The front cover of a fume hood's control unit, 2,000 a year. Forward distances are from the unit's rear wall, heights from the roof's top.

- It closes a steel box 800 mm wide that holds mains parts. The box's front edge runs through (35, −30), (73, −30), (104, 178), (42, 188) and (42, 222) as forward, up.
- Below, two M4 screws at ±250 from the centre, 46 forward, pull it up against a lip whose underside is at −30.
- Above, two M6 posts at ±300 clamp it to a plate that slopes up 7° to the rear and passes (129, 202).
- The front carries two flat labels, 386 × 131 mm side by side, tilted to face a seated user.
- Through the right label go a 22 mm push button and a 16 mm threaded coupling.
- A light strip, 786 mm long, 18.8 mm high and 12 mm deep, must be seen across the room.
- A raised window may land on it.

Labels, a light strip, a sloping top and a closed underside in one skin call for a moulding; in sheet metal this would be several parts with seams. ABS in a V0 grade is chosen because mains parts lie behind it.

The wall is 3 mm. The face is 144 mm high, so the labels fit, and its top leans 17° forward so that it looks down at the user. Above it a groove as deep as the light strip runs nearly the full width, with closed ends. A lip below and a brow above protect the strip.

The ends lean in by 1° toward the front for draft, and inside corners have a 1.5 mm radius. The underside and the groove's upper side are level and would have no draft if drawn straight forward, so the mould must open along a line 2° down toward the front; the groove's floor, which slopes 4.8°, keeps 2.8°. The rear edge follows the steel box's outline.

Seven holes are drilled afterwards, which spares the mould slides: button, coupling, strip's wire, two posts and two screws. The post holes are 8 mm for M6, since the plastic grows more than the steel. The two screw holes below are 5.5 mm for the same reason: the usual 4.5 mm leaves an M4 screw 0.25 mm a side, but from 20 to 40 °C the cover outgrows the steel by 0.34 mm at ±250 (68 × 10⁻⁶ per K × 250 mm × 20 K). 5.5 mm leaves 0.75 mm a side, and a 9 mm washer under each head spans the wider hole. Round the groove the material is thicker and may show sink marks.

CAD program (build123d, mm):

```python
"""Fascia."""

from math import radians, tan
from build123d import *

SIDES = (-1, 1)
FLIP = Rot(180, 0, 0)
WALL = 3
DRAFT = 1
INSIDE_R = WALL / 2  # in the fascia's corners
CHIN_HOLE = 5.5  # for M4 with a 9 mm washer; the plastic outgrows the steel by 0.34 here
M6_HOLE = 8
ROOF_W = 800
CHIN_DROP = 30
UNIT_Y = -445
FACE_FOOT, FACE_H, FACE_LEAN = (-115, 1), 144, 17
BROW, TOP_SLOPE, STEP_AT, STEP_H = (-147, 203), 7, 78, 4
CHIN_Y, LIP, GROOVE_Y, GROOVE_Z, BAND_Y = -84, (-162, 153), -126, (156, 175), -138
SEAM = [(-35, -CHIN_DROP), (-73, -CHIN_DROP), (-104, 178), (-42, 188), (-42, 222)]
*CHIN_SCREWS, ROOF_EARTH_AT = [(x, -491) for x in (-250, 250, 290)]
POST_X = 300
POST_Y = 18
KEY_AT = (104, 60)
KEY_HOLE = 22.25
SAMPLE_AT = (126, 86)
SAMPLE_HOLE = 16.25
BAND_L = 786
BAND_WIRE_X = 250
FACE = Location((0, *FACE_FOOT), (90 + FACE_LEAN, 0, 0))
TOP = Location((0, *BROW), (TOP_SLOPE, 0, 0))
BAND = Location((0, GROOVE_Y, sum(GROOVE_Z) / 2), (90, 0, 0))


def side_view(place):
    return place.position.Y, place.position.Z


def beside(points, t):
    """The polyline that runs t to the left of the given one."""
    points = [Vector(p) for p in points]
    normals = [(b - a).normalized().rotate(Axis.Z, 90) for a, b in zip(points, points[1:])]
    return [p + (a + b) * (t / (1 + a.dot(b))) for p, a, b in zip(points, normals[:1] + normals, normals + normals[-1:])]


def fascia_outline(notch_y):
    """From the rear of the underside, up the face and over the top; the light band's groove reaches back to notch_y."""
    groove_foot = LIP[1] + (GROOVE_Z[0] - LIP[1]) * (notch_y - LIP[0]) / (GROOVE_Y - LIP[0])
    top = [side_view(TOP * Pos(0, y, z)) for y, z in ((0, 0), (STEP_AT, 0), (STEP_AT + 2, STEP_H), (STEP_AT + 50, STEP_H))]
    return [(-20, -CHIN_DROP - WALL), (CHIN_Y, -CHIN_DROP - WALL), FACE_FOOT, side_view(FACE * Pos(0, FACE_H)), side_view(FACE * Pos(0, FACE_H + 0.5, 1)), LIP,
            (notch_y, groove_foot), (notch_y, GROOVE_Z[1]), (BROW[0], GROOVE_Z[1]), *top]


def fascia_body(outline, half):
    """The outline drawn out along x, between two ends that lean in toward the front."""
    with BuildPart() as body:
        with BuildSketch(Plane.YZ):
            add(outline)
        extrude(amount=ROOF_W, both=True)
        with BuildSketch(Plane.XY.offset(-50)):
            with Locations((0, SEAM[-1][0])):
                Polygon(*[(s * (half + y * tan(radians(DRAFT))), y) for s, y in ((1, -150), (1, 50), (-1, 50), (-1, -150))], align=None)
        extrude(amount=300, mode=Mode.INTERSECT)
    return body.part


def fascia_room(wall):
    deep = fascia_outline(GROOVE_Y)
    with BuildSketch() as section:
        Polygon(*beside(deep[:3] + [side_view(FACE * Pos(0, FACE_H + 15))] + deep[6:], -wall)[::-1], align=None)
    with BuildPart() as room:
        add(fascia_body(section.sketch, ROOF_W / 2 - wall))
        fillet(room.edges(), INSIDE_R)
    return room.part


def behind_seam():
    with BuildPart() as part:
        with BuildSketch(Plane.YZ):
            Polygon((60, -90), (60, 280), (SEAM[-1][0], 280), *SEAM[-2::-1], (SEAM[0][0], -90), align=None)
        extrude(amount=ROOF_W, both=True)
    return part.part


def fascia_moulding():
    shallow, deep = fascia_outline(BAND_Y), fascia_outline(GROOVE_Y)
    with BuildSketch() as outline:
        Polygon(*shallow[::-1], align=None)
        for k, radius in ((1, 4), (2, 4), (5, 1.5), (8, 1.5), (9, 2), (10, INSIDE_R), (11, 1.5)):
            fillet(outline.vertices().sort_by_distance(shallow[k])[0], radius)
    with BuildPart() as groove:
        for (y, foot), half in ((deep[6], BAND_L / 2 + 0.5), (shallow[6], BAND_L / 2 + 0.8)):
            with BuildSketch(Plane.XZ.offset(-y)):
                with Locations((0, foot)):
                    Rectangle(2 * half, GROOVE_Z[1] - foot, align=(Align.CENTER, Align.MIN))
        loft()
        fillet(groove.faces().sort_by(Axis.Y)[-1].edges().sort_by(SortBy.LENGTH)[-2:], INSIDE_R)
    with BuildPart() as fascia:
        add(fascia_body(outline.sketch, ROOF_W / 2))
        for cut in (fascia_room(WALL), groove.part, behind_seam()):
            add(cut, mode=Mode.SUBTRACT)
    return fascia.part


FASCIA_HOLES = [(FACE * Pos(KEY_AT), KEY_HOLE), (FACE * Pos(SAMPLE_AT), SAMPLE_HOLE), (BAND * Pos(BAND_WIRE_X, 0), 6),
                *[(TOP * Pos(s * POST_X, POST_Y), M6_HOLE) for s in SIDES], *[(Pos(x, y - UNIT_Y, -CHIN_DROP - WALL) * FLIP, CHIN_HOLE) for x, y in CHIN_SCREWS]]

with BuildPart() as fascia:
    add(fascia_moulding())
    for place, d in FASCIA_HOLES:
        with Locations(place):
            Cylinder(d / 2, 3 * WALL, mode=Mode.SUBTRACT)

result = fascia.part
```
